This leg carries a premium bridge faucet and leads drinking water up to it, between two parallel upright axes 31.5 mm apart. Heights run from its lower end, where a 1/2-14 NPSM hose nut seals on the flat end. A hand nut on the same thread clamps a deck whose top is at 65 mm, with up to 1 kN. A threaded foot screws up the shank and is forced with 2.8 kN against the leg by a 45 degree seat, 22.6 mm wide at its mouth at 71.5 mm. On the second axis a 24 × 16 mm gasket lies at 147.5 mm. A loose nut, put on from the lower end, pulls up there with a lip 2 mm thick, 22.2 mm in the hole, its upper face at 144.5 mm; above it the nut's bore is 24.6 mm. The leg sees 200 N sideways at the gasket, 34.5 bar proof and 8 l/min at 1.5 m/s or less; lead is limited to 0.25%. 6,000 are needed a year.

Water and the loose nut shape this leg. A 13 mm bore carries 8 l/min at 1.0 m/s, and 2.5 mm of wall makes an 18 mm tube. Two 45 degree bends of 13 mm radius make the offset.

It is gravity die cast in C87850 silicon brass round a sand core, with both axes in the parting plane. The ends are turned and threaded, then the leg is polished and chromed.

The shoulder is 21.8 mm, so it passes the nut's lip by 0.2 mm a side. The flange is 24.2 mm across and 3 mm thick, and the lip catches it by 1.0 mm a side. A 21.7 mm collar below it centres the nut. Under the shoulder a 45 degree cone meets the foot's seat, and the thread stops in an 18.4 mm neck so that the cone stays whole.

The neck is the weakest section: bending 34, seat 21 and clamp 7 give 62 MPa. The lead limit is met, since C87850 holds 0.09% at most. The product's material list still names CC754S, a leaded brass over the limit, and must be changed to C87850 before any legs are ordered.

CAD program (CadQuery, mm):

```python
"""Leg."""

import math
import cadquery as cq

INLET_D = 20.9
HEIGHT = 155.5  # top of the union nut to the end of the shank
ABOVE_DECK = 90.5
DECK_Z = HEIGHT - ABOVE_DECK
NUT_H = 13
LIP_T = 2
NUT_Z = HEIGHT - NUT_H
ROSE_H = 6.5
ROSE_MOUTH_D = 22.6
TUBE_D = 18
BORE_D, BORE_CHAMFER = 13, 0.5  # the waterway runs from end to end
OFFSET, BEND_ANGLE, BEND_R = 31.5, 45, 13
KNEE_Z = DECK_Z + 27  # where the sloping run meets the shank's axis
SHOULDER_Z, SHOULDER_D, SHOULDER_EDGE = DECK_Z + ROSE_H, 21.8, 0.3
FLARE_D, FLARE_Z, FLARE_R = SHOULDER_D - 2 * SHOULDER_EDGE, SHOULDER_Z + SHOULDER_EDGE, 2
CONE_Z = SHOULDER_Z - (ROSE_MOUTH_D - SHOULDER_D) / 2  # below this the shoulder is a cone, which seats in the escutcheon
CONE_FOOT_D, NECK_D, NECK_L = 19.8, 18.4, 1.3  # the thread ends in a neck, and leaves the cone unbroken
NECK_Z = CONE_Z - (SHOULDER_D - CONE_FOOT_D) / 2
THREAD_Z = NECK_Z - NECK_L
FLANGE_D, FLANGE_T, FLANGE_EDGE = 24.2, 3, 0.2  # the broken edge clears the corner of the nut's seat
COLLAR_D, COLLAR_H, COLLAR_BLEND = 21.7, 2.5, 4  # centres the union nut
TIP_CHAMFER = 1.3  # starts the shank's thread
FLANGE_Z = NUT_Z + LIP_T
SEAT_Z = FLANGE_Z + FLANGE_T
COLLAR_Z = FLANGE_Z - COLLAR_H


def blend_length(diameter, radius):
    """How far a hollow blend runs along the tube as it widens to this diameter."""
    step = (diameter - TUBE_D) / 2
    return math.sqrt(step * (2 * radius - step))


TUBE_FOOT = FLARE_Z + blend_length(FLARE_D, FLARE_R)
TUBE_TOP = COLLAR_Z - blend_length(COLLAR_D, COLLAR_BLEND)


def crank(diameter, start, end):
    """A round rod along the leg's axis, between two heights: upright, bend, slope, bend, upright."""
    angle = math.radians(BEND_ANGLE)
    upper_knee = KNEE_Z + OFFSET / math.tan(angle)
    setback = BEND_R * math.tan(angle / 2)  # from each knee to the ends of its bend
    dy, dz = setback * math.sin(angle), setback * math.cos(angle)
    path = (
        cq.Workplane("YZ")
        .moveTo(0, start)
        .lineTo(0, KNEE_Z - setback)
        .tangentArcPoint((-dy, KNEE_Z + dz), relative=False)
        .lineTo(-OFFSET + dy, upper_knee - dz)
        .tangentArcPoint((-OFFSET, upper_knee + setback), relative=False)
        .lineTo(-OFFSET, end)
    )
    return cq.Workplane("XY", origin=(0, 0, start)).circle(diameter / 2).sweep(path)


tube, shank, collar, flange = TUBE_D / 2, INLET_D / 2, COLLAR_D / 2, FLANGE_D / 2
neck, shoulder, flare = NECK_D / 2, SHOULDER_D / 2, FLARE_D / 2

# shank, neck and shoulder
lower = (
    cq.Workplane("XZ")
    .polyline([
        (tube, TUBE_FOOT), (0, TUBE_FOOT), (0, 0), (shank - TIP_CHAMFER, 0), (shank, TIP_CHAMFER), (shank, THREAD_Z),
        (neck, THREAD_Z), (neck, NECK_Z), (CONE_FOOT_D / 2, NECK_Z), (shoulder, CONE_Z),
        (shoulder, SHOULDER_Z), (flare, FLARE_Z),
    ])
    .radiusArc((tube, TUBE_FOOT), FLARE_R)
    .close()
    .revolve(360, (0, 0, 0), (0, 1, 0))
)

# collar and flange
upper = (
    cq.Workplane("XZ", origin=(0, -OFFSET, 0))
    .polyline([
        (collar, COLLAR_Z), (collar, FLANGE_Z), (flange - FLANGE_EDGE, FLANGE_Z), (flange, FLANGE_Z + FLANGE_EDGE),
        (flange, SEAT_Z), (0, SEAT_Z), (0, TUBE_TOP), (tube, TUBE_TOP),
    ])
    .radiusArc((collar, COLLAR_Z), COLLAR_BLEND)
    .close()
    .revolve(360, (0, 0, 0), (0, 1, 0))
)

leg = (
    crank(TUBE_D, TUBE_FOOT, TUBE_TOP)
    .union(lower)
    .union(upper)
    .cut(crank(BORE_D, 0, SEAT_Z))  # waterway
)

# the mouths of the waterway
result = (
    leg.faces("<Z or >Z")
    .edges()
    .filter(lambda e: e.Length() < math.pi * TUBE_D)
    .chamfer(BORE_CHAMFER)
)
```
